The electronics under our pump hang from a 22 mm aluminium cooling plate. Design its water line; the plate gets a groove to match. There must be no joint inside the box.

Positions are from the pump's axis, x to the right and y to the rear. The line enters and leaves through 10 mm holes in the right-hand wall, at y = −30 and 62, level with mid-plate. That wall's outer face is at x = 163. Outside, compression fittings for 8 mm tube each grip the last 15 mm.

The plate spans x = ±146. It has a 44 mm hole at the centre and a 15 mm screw pocket at (90, −46). Under it sit the power supply (x −145 to −43, y −66 to 94), giving off 83 W, and a brake resistor (x −40 to 16, y 27 to 91), giving off 500 W while braking.

Water: 2 L/min, 15 to 25 °C, 4 bar. 300 a year.

With both ends on one side and no joint allowed inside, the line is one tube bent twice into a U. It is seamless 304, which water doesn't rust, 8 mm outside to suit the fittings, with a 1 mm wall.

The front leg runs straight in at y = −30. It passes 4 mm from the central hole and 4.5 mm from the screw pocket. The rear leg at y = 62 crosses above the brake resistor. The turn lies at x = −125, so the U passes over the power supply too.

The bends have a 24 mm radius, three tube diameters, which keeps the tube from flattening. Between them 44 mm stays straight for the bender to grip.

Each end stands 18 mm outside the wall. The fitting takes 15 mm, and 3 mm remains free. If the supply and resistor both run at full heat, 583 W warms 2 L/min by 583/139 = 4.2 K.

The part in CadQuery (millimetres):

```python
"""Plate tube."""

import cadquery as cq

TUBE_D = 8
TUBE_WALL = 1
DUCT_Y = (-30, 62)
DUCT_X = -125
DUCT_END = 181
DUCT_BEND = 24

near, far = DUCT_Y
path = (
    cq.Workplane("XY")
    .moveTo(DUCT_END, near)
    .lineTo(DUCT_X + DUCT_BEND, near)
    .tangentArcPoint((DUCT_X, near + DUCT_BEND), relative=False)
    .lineTo(DUCT_X, far - DUCT_BEND)
    .tangentArcPoint((DUCT_X + DUCT_BEND, far), relative=False)
    .lineTo(DUCT_END, far)
)

result = (
    cq.Workplane("YZ", origin=(DUCT_END, near, 0))
    .circle(TUBE_D / 2)
    .circle(TUBE_D / 2 - TUBE_WALL)
    .sweep(path)
)
```
